An electric actuator on each side of a slope mower lifts the cutting deck. Its rear eye is 20 mm wide and 12 mm in radius, and turns on a 12 mm clevis pin. We need the piece that holds that pin; one stands on each side of every eye, so 1,200 a year.

Measure from the pin's axis. Behind it, 22 mm away, is the flat front face of a 30 × 30 mm frame tube with 4 mm corner radii, to which the pieces are fixed for good. In front of it, 15 mm away, the actuator's gear case begins; it is 46 mm wide, so it reaches across both pieces, and it swings with the eye. The actuator pushes the pin towards that face with up to 2.5 kN, and its rod tips down by as much as 10 degrees over the stroke. Expect vibration from a petrol engine, and rain.

Each lug takes half the push, 1.25 kN. In 4 mm S235 a 12 mm hole sees 1,250 / (12 × 4) = 26 MPa, so thickness isn't critical; 4 mm also welds well to a tube wall.

The outline is the shortest path from pin to tube. An ear of 13 mm radius leaves 7 mm round the reamed hole and clears the gear case by 2 mm. Its sides run as tangents to a foot 28 mm wide, which ends 1 mm inside the 30 mm tube on either side. Only 22 mm of the tube's face is flat, so the foot's last 3 mm at each end stand up to 1.4 mm off the rounded corners, and the weld has to fill that gap. The hole is 22 mm above the foot, so the eye has 10 mm behind it to swing in.

It is a flat laser-cut piece with no bend. Welding pulls a pair out of line, so the holes are reamed together afterwards, and their bores are masked from the powder coat. The laser cuts the hole at 11.5 mm, which leaves the reamer 0.5 mm to take out; cut at its finished 12 mm, it would leave nothing.

The part in CadQuery (millimetres):

```python
"""Actuator lug, about the pin's axis (z). The tube, which is behind the pin in the machine, lies toward -y here."""

from math import acos, atan2, cos, degrees, hypot, radians, sin
import cadquery as cq

POST = 30
SMALL_PIN = 12
BRACKET_T = 4
CLEVIS_BACK = 22


def polar(length, angle):
    return (length * cos(radians(angle)), length * sin(radians(angle)))


foot = CLEVIS_BACK
width = POST - 2
ear = SMALL_PIN + 1
hole = SMALL_PIN - 0.5  # as laser-cut; each pair is reamed to the pin's size after welding
thickness = BRACKET_T

lean = degrees(acos(ear / hypot(foot, width / 2))) - degrees(atan2(foot, width / 2))

result = (
    cq.Workplane("XY")
    .moveTo(-width / 2, -foot)
    .lineTo(width / 2, -foot)
    .lineTo(*polar(ear, lean))
    .threePointArc((0, ear), polar(ear, 180 - lean))
    .close()
    .moveTo(0, 0)
    .circle(hole / 2)
    .extrude(thickness / 2, both=True)
)
```
